It fixes a landing leg under a spraying drone's frame, and steadies the tank's hanger beside it.

Datum: the point where the leg's centre line passes 4 mm under the frame's flat underside; x outward, y across.
- Frame: M4 threads, open downward, at (−22.9, 23.3), (−102.0, −2.8) and (−36.9, −22.6).
- Leg: flat tube, hollow 38.5 × 8.3 mm, wide side along y. It leans outward 28° from vertical and begins 14 mm down its line.
- The leg has 4.5 mm holes through both walls, 26 mm down on the centre and 46 mm down at y ±10. A screw from outside ends in this piece at the first; at the other two, screws pass right through to the hanger.
- Hanger: an M5 screw comes up at (−52, 0).
- Worst landing: 360 N upward from the ground at x 153. Nothing may bend for good.
- Outdoors, in spray mist. 600 a year.

One thick strip can do both jobs: lie flat under the frame, then turn down into the leg. I use 7.94 mm plate, 37.8 mm wide, which slides into the hollow with 0.4 mm of play in thickness. 5052-H32 takes the bend, at 14 mm inner radius.

The landing load acts about 164 mm from the start of the bend. 360 N × 164 mm = 59 N m, and on 37.8 × 7.94²/6 = 397 mm³ that is 148 MPa, against a yield near 190.

The tongue reaches 48 mm into the leg, past all three holes. The first is tapped M4 and the pair drilled 4.5 mm. The flat pad spreads to the three frame threads and is cut away between them. An M5 thread at x −52 takes the hanger's screw.

The outline is laser cut. Holes are drilled in a jig after bending, so the bend's scatter doesn't shift them.

CAD program (build123d, mm):

```python
"""Right bracket."""

import math
from build123d import *

WHEELBASE = 1700
ARM_Z = 460  # arm axes over the floor; frame, shell and arm heights count from here
CORNER_ANGLE = 67  # the four corner arms, from x
SIDE_REACH = WHEELBASE / 2
CORNER_REACH = SIDE_REACH * math.sin(math.radians(60)) / math.sin(math.radians(CORNER_ANGLE))
CORNER_FOOT = SIDE_REACH / 2 - CORNER_REACH * math.cos(math.radians(CORNER_ANGLE))  # where a corner arm's line crosses x
CLEAR = {3: 3.4, 4: 4.5, 5: 5.5, 6: 6.6}  # clearance holes
PLATE_TOP = 27
CLAMP_SCREW_Y = 24
CLAMP_AT = (97, 165)  # along each arm
LEG_AT, LEG_AZIMUTH, LEG_LEAN = (196, 175), 50, 28
LEG_T = 11.112
LEG_FROM = 14
TONGUE_T, GEAR_W, TONGUE_IN = 7.94, 37.8, 48  # plate of the brackets and feet
BRACKET_R = 14
LEG_SINGLE, LEG_PAIR, LEG_PAIR_Y = 12, 32, 10  # screws, from the leg's ends
HANGER_BOLT_X = -52


def sin(angle):
    return math.sin(math.radians(angle))


def cos(angle):
    return math.cos(math.radians(angle))


def tan(angle):
    return math.tan(math.radians(angle))


def corners(points):
    """Each corner of a closed polygon with the unit vectors of the sides that reach it and leave it."""
    spots = [Vector(p[0], p[1]) for p in points]
    return [(b, (b - a).normalized(), (c - b).normalized()) for a, b, c in zip(spots[-1:] + spots, spots, spots[1:] + spots)]


def outline(points, plane=Plane.XY):
    """A face from corners (x, y), or (x, y, radius) where they are rounded."""
    ends = []
    for point, (b, u, v) in zip(points, corners(points)):
        radius, turn = (*point, 0)[2], u.get_angle(v)
        run = radius * tan(turn / 2)
        ends.append((b - u * run, b + (v - u).normalized() * radius * (1 / cos(turn / 2) - 1), b + v * run) if radius else (b,))
    edges = []
    for here, then in zip(ends, ends[1:] + ends):
        if len(here) == 3:
            edges.append(Edge.make_three_point_arc(*here))
        if (then[0] - here[-1]).length > 1e-6:
            edges.append(Edge.make_line(here[-1], then[0]))
    face = Face(Wire(edges))
    return plane * (face if face.normal_at().Z > 0 else -face)


def four(x, y):
    return [(x, y), (-x, y), (-x, -y), (x, -y)]


def strip(line, thickness, radius):
    """The corners of a strip bent along a centre line, with that inner radius."""
    sides = ([], [])
    for k, (b, u, v) in enumerate(corners(line)):
        u, v = (v, v) if k == 0 else (u, u) if k == len(line) - 1 else (u, v)
        for side, way in zip(sides, (1, -1)):
            spot = b + Vector(-(u + v).Y, (u + v).X) * (way * thickness / 2 / (1 + u.dot(v)))
            side.append((spot.X, spot.Y, 0 if u == v else radius + thickness * (way * u.cross(v).Z < 0)))
    return sides[0] + sides[1][::-1]


def pin(d, start, end):
    """A cylinder from one point to another."""
    way = Vector(end) - Vector(start)
    return Solid.make_cylinder(d / 2, way.length, Plane(start, z_dir=way))


def spot(place, x=0, y=0, z=0):
    return tuple((place * Pos(x, y, z)).position)


ARM_LINES = [(0, 0), (CORNER_FOOT, CORNER_ANGLE), (-CORNER_FOOT, 180 - CORNER_ANGLE), (0, 180), (-CORNER_FOOT, 180 + CORNER_ANGLE), (CORNER_FOOT, -CORNER_ANGLE)]
ARMS = [Pos(x, 0) * Rot(0, 0, angle) for x, angle in ARM_LINES]  # in the frame, x along the arm
GEAR_Z = ARM_Z - PLATE_TOP - TONGUE_T / 2  # where the middle planes of bracket and leg meet
GEARS = [Pos(x, y, GEAR_Z) * Rot(0, 0, angle) for (x, y), angle in zip(four(*LEG_AT), (LEG_AZIMUTH, 180 - LEG_AZIMUTH, 180 + LEG_AZIMUTH, -LEG_AZIMUTH))]
DOWN_LEG = Rot(0, 90 - LEG_LEAN, 0)  # x down the leg, z out of its outer face
PAD_SCREWS = [spot(GEARS[0].inverse() * ARMS[1], s, y)[:2] for s, y in ((CLAMP_AT[1], -CLAMP_SCREW_Y), (CLAMP_AT[0], CLAMP_SCREW_Y), (CLAMP_AT[1], CLAMP_SCREW_Y))]


def down_leg(along, out=0):
    """(x, z) of a point so far down the leg and so far out of its middle plane."""
    return along * sin(LEG_LEAN) + out * cos(LEG_LEAN), -along * cos(LEG_LEAN) + out * sin(LEG_LEAN)


def leg_hole(d, along, y):
    return DOWN_LEG * pin(d, (along, y, -LEG_T - 2), (along, y, LEG_T))


TOP_SINGLE, TOP_PAIR = (LEG_FROM + LEG_SINGLE, 0), [(LEG_FROM + LEG_PAIR, y) for y in (LEG_PAIR_Y, -LEG_PAIR_Y)]
PAD_X = -(BRACKET_R + TONGUE_T / 2) * tan(45 - LEG_LEAN / 2)  # where the bracket's bend begins


def pad_plan(hand):
    """The bracket's pad, which takes three screws of a corner arm's clamps."""
    (x0, y0), (x1, y1), (x2, y2) = PAD_SCREWS
    half = GEAR_W / 2
    points = [(PAD_X, -half), (PAD_X - 3, -half), (x0 + 6, y0 - 6, 4), (x0 - 6, y0 - 6, 4), (x0 - 24, -8, 10), (x1 - 7, y1 - 8, 6), (x1 - 7, y1 + 8, 6), (x2 - 22, 14, 10), (x2 - 6, y2 + 6, 4), (x2 + 6, y2 + 6, 4), (x2 + 16, half, 6), (PAD_X, half)]
    return [(x, hand * y, *r) for x, y, *r in points]


hand = -1

with BuildPart() as bracket:
    extrude(outline(strip([(PAD_X - 1, 0), (0, 0), down_leg(LEG_FROM + TONGUE_IN)], TONGUE_T, BRACKET_R), Plane.XZ), amount=GEAR_W / 2, both=True)
    extrude(outline(pad_plan(hand)), amount=TONGUE_T / 2, both=True)
    with Locations(*((x, hand * y) for x, y in PAD_SCREWS)):
        Hole(CLEAR[4] / 2)
    with Locations((HANGER_BOLT_X, 0)):
        Hole(5 / 2)  # M5
    add([leg_hole(4, *TOP_SINGLE), *(leg_hole(CLEAR[4], *at) for at in TOP_PAIR)], mode=Mode.SUBTRACT)

result = bracket.part
```
